- Carries the right end of a small fixed tail wing above a tube of the aircraft's frame.
- Datum: the forward of two M5 bolts that hold the wing; the other is 30 mm aft, level with it. They pass through a 4.76 mm lug on the inboard face.
- Wing: its flat belly is 18 mm above the bolts.
- Frame tube: 22.2 mm, aluminium. It crosses the stay's plane 200 mm forward of the datum and 180 mm below it, running aft, outboard and slightly down, at 51° to the square of that plane.
- Load: about 100 N up or down, from half of a 4 kg wing at 2.5 g and the air on it.
- Mass at the tail counts.
- Five a year, one on each aircraft.

The wing sits well aft of and above the only tube in reach, so the stay is a leaning arm with a long foot. I cut it flat from 6.35 mm 6061, thick enough to stand on its own edge and weldable to the tube.

The foot is 130 mm long. The tube passes at 51°, so a round notch of 22.6 mm opens to about 36 mm along the plate. The laser cuts square to the sheet, so the notch is cut afterwards, along the tube's own direction. That slant is what makes this stay right-handed.

At the top, two 5.5 mm holes take the bolts, and the edge stops 4 mm below the wing's belly.

The 100 N load needs little metal in the middle. Three windows take out about a third of the plate and save some 0.12 kg, leaving a braced outline.

The part in build123d (millimetres):

```python
"""Wing stay right.

x runs aft, y up, and z inboard from the outboard face. The origin lies at the wing's nose, level with its belly; the brief's datum bolt is at (87, -18).
"""

import functools
import math
from build123d import *

BOW_D = 41.275
UPPER_TUBE = (BOW_D, 3.2)
RAIL_D = 34.925
RAIL_TUBE = (RAIL_D, 2)
GUARD_TUBE, ROLL_TUBE, RING_TUBE = [(31.75, wall) for wall in (2.5, 3.5, 1.6)]
STAY_TUBE = (28.575, 1.6)
STRUT_TUBE, DIAGONAL_TUBE = [(25.4, wall) for wall in (2.5, 1.6)]
LIGHT_TUBE, SLIM_TUBE = [(22.225, wall) for wall in (2.5, 1.6)]
NOTCH_PLAY = 25.4 / 64  # the hole saw is one size over the tube that it notches for
PLATE_T = 6.35
M5_HOLE = 5.5
SIDES = [-1, 1]
ROTOR_X, ROTOR_Y = 1650, 755
HOOP_HALF = 825
HOOP_TOP = 930
HOOP_JOINT = 700
UPPER_BOW = [(-HOOP_HALF, HOOP_JOINT), (-HOOP_HALF, 885), (-375, HOOP_TOP), (305, HOOP_TOP), (HOOP_HALF, 860), (HOOP_HALF, HOOP_JOINT)]
BOW_RADII = [100, 1500, 1500, 100]
LEG_X = 900
TOP_RAIL_Z = 800
ROOF_Z = 1338
POST_X = 1495
ROLL_FOOT_X, ROLL_KINK_Z, ROLL_CORNER_Y, ROLL_RADII = 770, 875, 315, [65, 100, 100, 65]
ROLL_NODE_Z = 1255
LONG_STAY_X = 2150
TAIL_STAY_X = 2360
TAIL_STAY_Y = 45
WING_X = 2315
WING_Z = 1112
WING_STAY_Y, WING_BOLTS = 625, [(2402, 1094), (2432, 1094)]
WING_STAY = [(2160, 916), (2290, 916), (2447, 1035), (2447, 1108), (2387, 1108), (2372, 1045), (2160, 948)]
WING_STAY_WINDOWS = [[(2200, 951), (2262, 942), (2350, 1020)], [(2268, 929), (2286, 929), (2431, 1040), (2384, 1034)], [(2389, 1049), (2433, 1054), (2433, 1078), (2396, 1078)]]


class Tube:
    """A frame tube: its centre line runs through points, bent to radii, and its ends are notched to the tubes that it lands on."""

    def __init__(self, size, points, radii=(), onto=()):
        self.d, self.wall = size
        self.points, self.radii = [Vector(p) for p in points], list(radii)
        self.notches = [self.notch_for(host) for host in onto]

    def notch_for(self, host):
        """The notch in the nearer end, set so that the tube seats in it to half of its play."""
        end, before = min(self.points[:2], self.points[:-3:-1], key=lambda pair: host.distance(pair[0]))
        start, stop, d = host.notch(end)
        way = (stop - start).normalized()
        home = way.cross(end - before).cross(way).normalized() * NOTCH_PLAY / 4
        return start + home, stop + home, d

    @functools.cached_property
    def bends(self):
        """Each bend's first point, centre, axis and angle."""
        bends = []
        for a, b, c, radius in zip(self.points, self.points[1:], self.points[2:], self.radii):
            before, after = (b - a).normalized(), (c - b).normalized()
            angle, axis = before.get_angle(after), before.cross(after).normalized()
            first = b - before * radius * math.tan(math.radians(angle / 2))
            bends.append((first, first + axis.cross(before) * radius, axis, angle))
        return bends

    @staticmethod
    def round(bend, share):
        """The point that lies so far round a bend."""
        first, centre, axis, angle = bend
        turn = math.radians(angle * share)
        return centre + (first - centre) * math.cos(turn) + axis.cross(first - centre) * math.sin(turn)

    @functools.cached_property
    def line(self):
        """The centre line, as short chords: their ends, middle and half length."""
        line = [self.points[0], *(self.round(bend, k / 40) for bend in self.bends for k in range(41)), self.points[-1]]
        return [(a, b, tuple((a + b) / 2), (b - a).length / 2) for a, b in zip(line, line[1:])]

    def at(self, axis, value, nth=0):
        """The point of the centre line whose X, Y or Z has this value."""
        hits = [(a, b, getattr(a, axis), getattr(b, axis)) for a, b, *_ in self.line]
        return [a + (b - a) * ((value - u) / (v - u)) for a, b, u, v in hits if min(u, v) <= value < max(u, v)][nth]

    def nearest(self, point):
        """The point of the centre line next to this one, and its direction there."""
        spot = tuple(point)
        near = sorted(self.line, key=lambda chord: math.dist(spot, chord[2]) - chord[3])[:6]
        feet = [(a + (b - a) * min(max((point - a).dot(b - a) / (b - a).dot(b - a), 0), 1), b - a) for a, b, *_ in near]
        foot, way = min(feet, key=lambda f: (f[0] - point).length)
        return foot, way.normalized()

    def distance(self, point):
        return (self.nearest(point)[0] - point).length

    def notch(self, point, reach=140):
        """The hole saw's way, from and to, and its size, for a tube that lands here."""
        foot, way = self.nearest(point)
        if (foot - self.points[0]).length < 1:
            return foot + way * reach, foot, self.d + NOTCH_PLAY
        return foot - way * reach, foot + way * reach * ((foot - self.points[-1]).length > 1), self.d + NOTCH_PLAY

    def moved(self, change):
        twin = Tube((self.d, self.wall), [change(p) for p in self.points], self.radii)
        twin.notches = [(change(a), change(b), d) for a, b, d in self.notches]
        return twin

    def flip(self, sx=1, sy=1):
        return self.moved(lambda p: Vector(sx * p.X, sy * p.Y, p.Z))

    def shift(self, x=0, y=0, z=0):
        return self.moved(lambda p: p + Vector(x, y, z))

    @functools.cached_property
    def plane(self):
        """The piece's own axes: z along the first straight, x toward the first bend or the most slanted notch."""
        way = (self.points[1] - self.points[0]).normalized()
        slanted = sorted(((b - a).normalized() for a, b, _ in self.notches), key=lambda v: -round(abs(v.dot(way)), 4))
        toward = self.points[2] - self.points[1] if self.radii else slanted[0] if slanted else Vector(1, 0, 0)
        return Plane(self.points[0], x_dir=toward - way * toward.dot(way), z_dir=way)

    @property
    def place(self):
        return Location(self.plane)

    @property
    def own(self):
        return self.moved(self.plane.to_local_coords)


def upright(points, x=0, y=0, sx=1):
    """Points of a side view, set in the plane at y."""
    return [(x + sx * u, y, z) for u, z in points]


def between(size, a, b, *hosts):
    return Tube(size, [a, b], onto=hosts)


UPPER = {sx: Tube(UPPER_TUBE, upright(UPPER_BOW, sx * ROTOR_X, ROTOR_Y), BOW_RADII) for sx in SIDES}
TOP_RAIL = between(RAIL_TUBE, UPPER[-1].at("Z", TOP_RAIL_Z, -1), UPPER[1].at("Z", TOP_RAIL_Z), UPPER[-1], UPPER[1])
ROLL_KINK_X = ROLL_FOOT_X + (LEG_X - ROLL_FOOT_X) * (ROLL_KINK_Z - TOP_RAIL_Z) / (ROOF_Z - TOP_RAIL_Z)
ROLL_HALF = [(ROLL_FOOT_X, ROTOR_Y, TOP_RAIL_Z), (ROLL_KINK_X, ROTOR_Y, ROLL_KINK_Z), (LEG_X, ROLL_CORNER_Y, ROOF_Z)]
ROLL_HOOP = Tube(ROLL_TUBE, ROLL_HALF + [(x, -y, z) for x, y, z in ROLL_HALF[::-1]], ROLL_RADII, [TOP_RAIL, TOP_RAIL.flip(sy=-1)])
LONG_STAY = between(STAY_TUBE, ROLL_HOOP.at("Z", ROLL_NODE_Z), UPPER[1].at("X", LONG_STAY_X), ROLL_HOOP, UPPER[1])
TAIL_TOP = LONG_STAY.at("X", POST_X)
TAIL_BAR = between(STRUT_TUBE, TAIL_TOP, (POST_X, -TAIL_TOP.Y, TAIL_TOP.Z), LONG_STAY, LONG_STAY.flip(sy=-1))
TAIL_STAY = between(LIGHT_TUBE, (POST_X, TAIL_STAY_Y, TAIL_TOP.Z), UPPER[1].at("X", TAIL_STAY_X), TAIL_BAR, UPPER[1])


def rod(a, b, d):
    a, b = Vector(a), Vector(b)
    return Solid.make_cylinder(d / 2, (b - a).length, Plane(a, z_dir=b - a))


def outline(corners, radius):
    """A flat shape with rounded corners."""
    with BuildSketch() as sketch:
        with BuildLine():
            Polyline(corners, close=True)
        make_face()
        fillet(sketch.vertices(), radius)
    face = sketch.face()
    return face if face.normal_at().Z > 0 else -face


def plate(shape, thickness, holes=(), windows=()):
    """A flat piece on z = 0; holes are (diameter, places)."""
    with BuildPart() as part:
        with BuildSketch():
            add(shape)
            for window in windows:
                add(window, mode=Mode.SUBTRACT)
            for d, places in holes:
                with Locations(*places):
                    Circle(d / 2, mode=Mode.SUBTRACT)
        extrude(amount=thickness)
    return part.part


def wing_stay_blank():
    shift = lambda corners: [(x - WING_X, z - WING_Z) for x, z in corners]
    return plate(outline(shift(WING_STAY), 4), PLATE_T, [(M5_HOLE, shift(WING_BOLTS))], [outline(shift(w), 3) for w in WING_STAY_WINDOWS])


def wing_stay_plane(sy):
    return Plane((WING_X, sy * WING_STAY_Y + PLATE_T / 2, WING_Z), x_dir=(1, 0, 0), z_dir=(0, -1, 0))


def wing_stay_notch(sy):
    stay = TAIL_STAY.flip(sy=sy)
    start, end, d = stay.notch(stay.at("Y", sy * WING_STAY_Y), 40)
    return wing_stay_plane(sy).to_local_coords(start), wing_stay_plane(sy).to_local_coords(end), d


sy = 1

with BuildPart() as stay:
    add(wing_stay_blank())
    add(rod(*wing_stay_notch(sy)), mode=Mode.SUBTRACT)

result = stay.part
```
